Design the cushion between a patient's forearm and the metal cradle of a therapy robot; 60 cradles are built a year. The cradle is 255 mm long and starts 1 mm behind a datum line; inside, its floor is flat for 28 mm, then each side curves up at 36 mm radius to 45° and goes straight for another 20 mm to a bare edge. Straps 44 mm wide come in through slots in both walls, 5 to 14 mm above the curve, and rise inside them at 82 and 212 mm from the datum. The forearm rests with up to 45 N, sweats, and must not touch metal at the sides or behind, and the cushion has to come off for washing.

Foam sheet 6 mm thick is soft enough to follow the cradle's curve, so the pad can be cut flat and laid in. That needs only a simple knife, and no mould.

Bare metal edges are the main risk to the skin. The pad therefore runs 14 mm past the top of each wall and 14 mm past the rear end, where the forearm may hang over. It starts 1 mm behind the cradle's front edge, and its front corners are cut back and rounded toward the wrist.

At each strap the side is notched, 45 mm wide and open at the top, so the 44 mm strap can rise along the wall without crushing the foam. The notches stop 3 mm above the curve, and the part under the arm stays whole. In the notches no foam covers the wall's bare edge, and only the strap keeps the arm off it. Open straps must therefore be laid outward over the edges before the arm goes in or comes out. The pad holds by hook and loop on tape in the cradle, and peels out for washing.

The model, in build123d:

```python
"""Pad."""

import math
from build123d import *

TROUGH_FLOOR = 14
TROUGH_R = 36
TROUGH_ANGLE = 45
TROUGH_WALL = 20
TROUGH_L = 256
STRAP_W = 44
STRAP_X = (82, 212)
PAD_T = 6
PAD_OVER = 14


def sin(degrees):
    return math.sin(math.radians(degrees))


def cos(degrees):
    return math.cos(math.radians(degrees))


def outline(*points):
    """A face through corners (x, y), (x, y, radius) or (x, y, -chamfer)."""
    spots = [Vector(*p[:2]) for p in points]
    ends, edges = [], []
    for k, point in enumerate(points):
        here, size = spots[k], point[2] if len(point) > 2 else 0
        back, on = (spots[k - 1] - here).normalized(), (spots[(k + 1) % len(spots)] - here).normalized()
        half = math.radians(back.get_angle(on)) / 2
        reach = size / math.tan(half) if size > 0 else -size
        ends.append((here + back * reach, here + on * reach))
        if size > 0:
            edges.append(Edge.make_three_point_arc(ends[-1][0], here + (back + on).normalized() * (size / math.sin(half) - size), ends[-1][1]))
        elif size < 0:
            edges.append(Edge.make_line(*ends[-1]))
    edges += [Edge.make_line(a[1], b[0]) for a, b in zip(ends, ends[1:] + ends[:1]) if (a[1] - b[0]).length > 1e-6]
    face = Face(Wire(edges))
    return face if face.normal_at().Z > 0 else -face


def walk(thickness, path):
    """Follows the underside of a sheet from the origin along +y: flats, and bends (angle, inner radius) that fold up if positive.
    Gives y, z and heading at the start, and at the middle and end of each."""
    y = z = heading = 0
    marks = [(0, 0, 0)]
    for step in path:
        for _ in range(2):
            if isinstance(step, tuple):
                angle, radius = step[0] / 2, step[1] + thickness if step[0] > 0 else -step[1]
                y, z, heading = y + radius * (sin(heading + angle) - sin(heading)), z - radius * (cos(heading + angle) - cos(heading)), heading + angle
            else:
                y, z = y + step / 2 * cos(heading), z + step / 2 * sin(heading)
            marks.append((y, z, heading))
    return marks


def on_sheet(thickness, path, side=1):
    """The plane of the sheet's underside where the path ends: x along the bends, y onward, z into the sheet."""
    y, z, heading = walk(thickness, path)[-1]
    return Plane((0, side * y, z), x_dir=(side, 0, 0), z_dir=(0, -side * sin(heading), cos(heading)))


def fold(thickness, path, start, end, back=None):
    """Adds a sheet that is folded along x, from start to end. Toward -y it follows back, or the same path."""
    for side, steps in ((1, path), (-1, back or path)):
        marks = walk(thickness, steps)
        lower, upper = ([Vector(start, side * (y - t * sin(h)), z + t * cos(h)) for y, z, h in marks] for t in (0, thickness))
        edges = [Edge.make_line(lower[0], upper[0]), Edge.make_line(lower[-1], upper[-1])]
        for skin in (lower, upper):
            for k, step in enumerate(steps):
                a, b, c = skin[2 * k:2 * k + 3]
                edges.append(Edge.make_three_point_arc(a, b, c) if isinstance(step, tuple) else Edge.make_line(a, c))
        extrude(Face(Wire(edges)), end - start, dir=(1, 0, 0))


PAD = [TROUGH_FLOOR, (TROUGH_ANGLE, TROUGH_R - PAD_T), TROUGH_WALL + PAD_OVER]


def trim_wall(thickness, path, *corners_):
    """Cuts an outline (along the trough, up the wall) out of both straight walls."""
    for side in (1, -1):
        wall = on_sheet(thickness, path[:2], side)
        extrude(wall.offset(-1) * outline(*[(side * x, *rest) for x, *rest in corners_]), thickness + 2, mode=Mode.SUBTRACT)


def taper_nose(thickness, path, start, length):
    """Sweeps the rolled sides back from the floor's front corners."""
    for side in (1, -1):
        ribs = []
        for k in range(7):
            plane = on_sheet(thickness, [path[0], (max(k, 0.001) * path[1][0] / 6, path[1][1])], side)
            x = start + length * (k / 6) ** 1.6
            ribs.append(Wire.make_polygon([plane.from_local_coords((side * u, 0, w)) for u, w in ((-10, -1), (x, -1), (x, thickness + 1), (-10, thickness + 1))]))
        add(Solid.make_loft(ribs), mode=Mode.SUBTRACT)


end, high = TROUGH_L + 14, TROUGH_WALL + PAD_OVER
with BuildPart() as pad:
    fold(PAD_T, PAD, 2, end)
    taper_nose(PAD_T, PAD, 3, 12)
    trim_wall(PAD_T, PAD, (-10, 0), (15, 0), (22, high, 24), (end - 4, high, 26), (end, 0), (end + 5, 0), (end + 5, 50), (-10, 50))
    for x in STRAP_X:
        trim_wall(PAD_T, PAD, (x - STRAP_W / 2 - 0.5, 3, 1), (x + STRAP_W / 2 + 0.5, 3, 1), (x + STRAP_W / 2 + 0.5, 50), (x - STRAP_W / 2 - 0.5, 50))

result = pad.part
```
